In a delivery robot's suspension, a preloaded coil spring pushes down on a rocking beam through a sliding piece, which is yours to design. Measure heights from the beam's top face when level.

The frame's plate is 68 mm up, and from it an 8 mm greased steel guide hangs on the spring's axis. The guide ends in a head 12 mm across, between 10.5 and 13.5 mm up, which must catch the piece and leave it 0.5 mm clear of the level beam. The spring is 26 mm outside and 21 inside; it presses with 134 N when 61 mm long, between piece and plate. In use the beam lifts the piece by up to 7.5 mm, tilts by up to 6.5 degrees, and raises the force to 152 N. Quantity: 3,000 a year.

The piece slides on steel, seats a spring and is round throughout, so I turn it from acetal, which runs well on a greased guide.

The spring's seat is 6.5 mm above the foot, which gives the 61 mm fitted length. Above it a 19 mm stem runs up inside the spring, with 1 mm of room all round, and keeps a long soft coil from buckling. The piece is 57 mm tall, which leaves 10.5 mm to the plate for a 7.5 mm stroke.

The bore is 8.2 mm for the guide. Below it a pocket, 12.5 mm wide and 13 deep, takes the guide's head: 3 mm of head and 7.5 of stroke leave 2.5 before the head could touch the beam. The preload rests on the head's shoulder at 134 N / 47 mm² = 2.9 MPa, low for acetal.

The foot narrows to 16 mm, so a tilted beam bears at most 8 mm off the axis and cocks the plunger less than the full 26 mm flange would.

The part in CadQuery (millimetres):

```python
"""Spring plunger. Slides on the greased guide: the rocker's nose lifts its foot, and its stem keeps the spring straight. z = 0 is the foot's underside, 0.5 mm above the level beam."""

import cadquery as cq

LEAD_IN = 0.5
SPRING_D = 26
PLUNGER_FOOT, PLUNGER_SEAT, PLUNGER_STEM, PLUNGER_L = (16, 2), 6.5, 19, 57  # the foot's diameter and height; the height of the spring's seat
PLUNGER_BORE, PLUNGER_POCKET = 8.2, (12.5, 13)  # the pocket for the guide's head: diameter, depth


def turned(*points):
    """A solid of revolution about z through these (radius, z)."""
    return cq.Workplane("XZ").polyline(points).close().revolve(360, (0, 0, 0), (0, 1, 0))


(foot, rise), (pocket, depth), stem, bore = PLUNGER_FOOT, PLUNGER_POCKET, PLUNGER_STEM / 2, PLUNGER_BORE / 2
plunger = turned((pocket / 2, 0), (foot / 2, 0), (SPRING_D / 2, rise), (SPRING_D / 2, PLUNGER_SEAT), (stem, PLUNGER_SEAT), (stem, PLUNGER_L),
                 (bore, PLUNGER_L), (bore, depth + LEAD_IN), (bore + LEAD_IN, depth), (pocket / 2, depth))
plunger = plunger.faces(">Z").edges(cq.selectors.RadiusNthSelector(-1)).chamfer(2 * LEAD_IN)

result = plunger
```
